A robot's deck turns on a fixed tower, with wires up the middle. Two lugs, one on the deck and one on the tower, pass over each other freely. A loose piece between them must let the deck turn more than once, then stop it.

Heights count from the deck's floor round the pivot, which is sunk 1.5 mm below the rest, radii from the pivot:
1. Deck lug: 30 degrees wide, radius 19.5 to 25.2 mm, height 0 to 1.45 mm.
2. Fixed lug: 30 degrees wide, radius 19.5 to 23.8 mm, height 2.15 to 3.9 mm, under a fixed disc at 3.9 mm.
3. Inside stands a round hub of 16.1 mm radius; outside, a wall at 24.4 mm.
4. Travel between stops: 500 to 650 degrees.
5. Torque at the stop: up to 0.42 N m, at 10 rpm or less.
6. It must move freely without care from the user. 50,000 a year.

The piece is a flat ring with a single tab. The deck's lug picks the tab up and carries it round until its upper half meets the fixed lug. With a tab of 40 degrees the travel is 720 - 2 × (30 + 40) = 580 degrees, inside the range asked for.

The ring is 3.6 mm thick in a room of 3.9 mm. It therefore stays loose, yet the tab always overlaps both lugs. Its bore radius of 16.4 mm leaves 0.3 mm round the hub. The body ends at 18.9 mm, clear of the lugs, and the tab reaches 23.8 mm.

At a mean radius of 21.65 mm the stop force is 0.42 / 0.02165 = 19 N. The lower contact is about 4.3 x 1.15 mm, which gives 3.9 MPa, far below what acetal bears. I choose acetal because it slides on the deck and the disc without grease. The shape is flat, so a plain two-part mould makes it.

The part in CadQuery (millimetres):

```python
"""Stop ring."""

import math

import cadquery as cq

THIN = 1.6  # thickness of the fixed disc
PLAY = 0.3  # between moulded pieces that slide
SLEW_TRAVEL = 580
DISC_TOP = 63.5
DISH_R = 16.1
DISC_LOW = DISC_TOP - THIN
RING_R = 18.9
TAB_R = 23.8
LUG_ANGLE = 30
TAB_ANGLE = (720 - SLEW_TRAVEL) / 2 - LUG_ANGLE
FLOOR = 59.5
SINK = 1.5
WELL_FLOOR = FLOOR - SINK


def polar(r, angle):
    return r * math.cos(math.radians(angle)), r * math.sin(math.radians(angle))


def sector(inner, outer, middle, span, high):
    start, end = middle - span / 2, middle + span / 2
    return (
        cq.Workplane("XY")
        .moveTo(*polar(inner, start))
        .lineTo(*polar(outer, start))
        .threePointArc(polar(outer, middle), polar(outer, end))
        .lineTo(*polar(inner, end))
        .threePointArc(polar(inner, middle), polar(inner, start))
        .close()
        .extrude(high)
    )


def make_stop_ring():
    high = DISC_LOW - WELL_FLOOR - PLAY
    return (
        cq.Workplane("XY")
        .circle(RING_R)
        .circle(DISH_R + PLAY)
        .extrude(high)
        .union(sector(RING_R - 1, TAB_R, 180, TAB_ANGLE, high))
    )


result = make_stop_ring()
```
